Our wafer chuck is turned by a 6 mm dowel that hangs between two ball-bearing rollers (3 × 10 × 4 mm) and slides up and down between them. Please design the pin that carries one roller.

It sits in a lug 6 mm thick, in a reamed 5 mm hole whose axis passes 8 mm beside the dowel's axis. Measured from the lug's inner face, the roller's middle must lie at 3.5 mm, in line with the dowel. A flat floor lies 5.2 mm below the hole's axis, and the roller must not touch it.

With the dowel already in place, the fitter must be able to bring the roller up until it just touches, then lock it, all from the lug's outer side. Allow at least 0.2 mm either way.

The worst load on the roller is 62 N: 2.5 N m at 48 mm radius gives 52 N, and a spring adds 10 N. We need 200 a year.

The roller has to move sideways by a few tenths and then stay put, with access from one side only. So the pin is an eccentric: its roller journal stands 0.3 mm off the shank's axis. A quarter turn either way from upright shifts the roller 0.3 mm, and in that upper half turn it clears the floor by at least 0.2 mm.

The pin is turned from 303 stainless bar, the journal in a second chucking off centre. The 4.97 mm shank is 4.5 mm long, shorter than the lug, so an M4 nut pulls the 7 mm collar tight against the inner face. A 1 mm screwdriver slot in the thread's end holds the setting meanwhile.

A 4.6 mm shoulder bears on the roller's inner ring alone and keeps its outer ring 0.5 mm off the collar. The 2.98 mm journal leaves room for retaining compound. At its root, 62 N × 2 mm / 2.6 mm³ gives 48 MPa.

The part in build123d (millimetres):

```python
"""Eccentric pin. Its slot and its lock nut lie on the lug's outer side: with the dowel in place, it is turned until the roller just touches. The lug's inner face is z = 0, the roller sits toward +z, and +x is up, away from the floor."""

from build123d import *

UP = (0, 0, 1)
CUT = Mode.SUBTRACT


def span(size, middle=0):
    return (middle - size / 2, middle + size / 2)


PITCH = {2: 0.4, 3: 0.5, 4: 0.7, 5: 0.8, 6: 1, 8: 1.25, 10: 1.5, 12: 1.75, 16: 2}
THETA_ROLLER, ECCENTRIC = (3, 10, 4), 0.3  # 623
ROLLER_JOURNAL = THETA_ROLLER[0] - 0.02  # with room for retaining compound
ECCENTRIC_D, ECCENTRIC_SHANK, ECCENTRIC_STUD, ECCENTRIC_SLOT = 5, 4.5, (4, 7), (1, 1)
ECCENTRIC_COLLAR, ECCENTRIC_SHOULDER = (7, 1), (4.6, 1.5)  # diameter, and height over the lug


def facing(at, way=UP, x=None):
    """The place at a point whose z axis looks the given way."""
    return Location(Plane(Vector(*at), x_dir=x, z_dir=way))


def block(xs, ys, zs, r=0, along=Axis.Z, mode=Mode.ADD):
    """A box between limits, its edges along one axis rounded."""
    with BuildPart(mode=Mode.PRIVATE) as box:
        with Locations((sum(xs) / 2, sum(ys) / 2, sum(zs) / 2)):
            Box(abs(xs[1] - xs[0]), abs(ys[1] - ys[0]), abs(zs[1] - zs[0]))
        if r:
            fillet(box.edges().filter_by(along), r)
    add(box.part, mode=mode)


def bosses(d, points, way, length, mode=Mode.ADD):
    with Locations(*[facing(p, way) for p in points]):
        Cylinder(d / 2, length, align=(Align.CENTER, Align.CENTER, Align.MIN), mode=mode)


def disc(d, z0, z1, mode=Mode.ADD):
    bosses(d, [(0, 0, z0)], UP, z1 - z0, mode)


def turned(profile, place=Location(), mode=Mode.ADD):
    """A profile of (radius, z) points, revolved about z."""
    with BuildPart(mode=Mode.PRIVATE) as body:
        with BuildSketch(Plane.XZ):
            Polygon(*profile, align=None)
        revolve(axis=Axis.Z)
    add(place * body.part, mode=mode)


def stud(d, length, pitch, bore=0):
    """The profile of a turned thread below a shoulder at z = 0, with its chamfer and relief."""
    r, root = d / 2, round(d / 2 - 0.75 * pitch, 1)
    return [(bore / 2, -length), (root, -length), (r, r - root - length), (r, -2 * pitch), (root, -2 * pitch), (root, 0)]


(d, length), (collar, thick), (wide, deep), r = ECCENTRIC_STUD, ECCENTRIC_COLLAR, ECCENTRIC_SLOT, ECCENTRIC_D / 2 - 0.015
end = -ECCENTRIC_SHANK - length
with BuildPart() as pin:
    turned([*[(x, z - ECCENTRIC_SHANK) for x, z in stud(d, length, PITCH[d])], (r, -ECCENTRIC_SHANK), (r, 0), (collar / 2, 0), (collar / 2, thick), (0, thick)])
    with Locations((ECCENTRIC, 0)):
        disc(ECCENTRIC_SHOULDER[0], thick, ECCENTRIC_SHOULDER[1])
        disc(ROLLER_JOURNAL, thick, ECCENTRIC_SHOULDER[1] + THETA_ROLLER[2])
    chamfer(pin.edges().group_by(Axis.Z)[-1], 0.2)
    block(span(2 * d), span(wide), (end, end + deep), mode=CUT)

result = pin.part
```
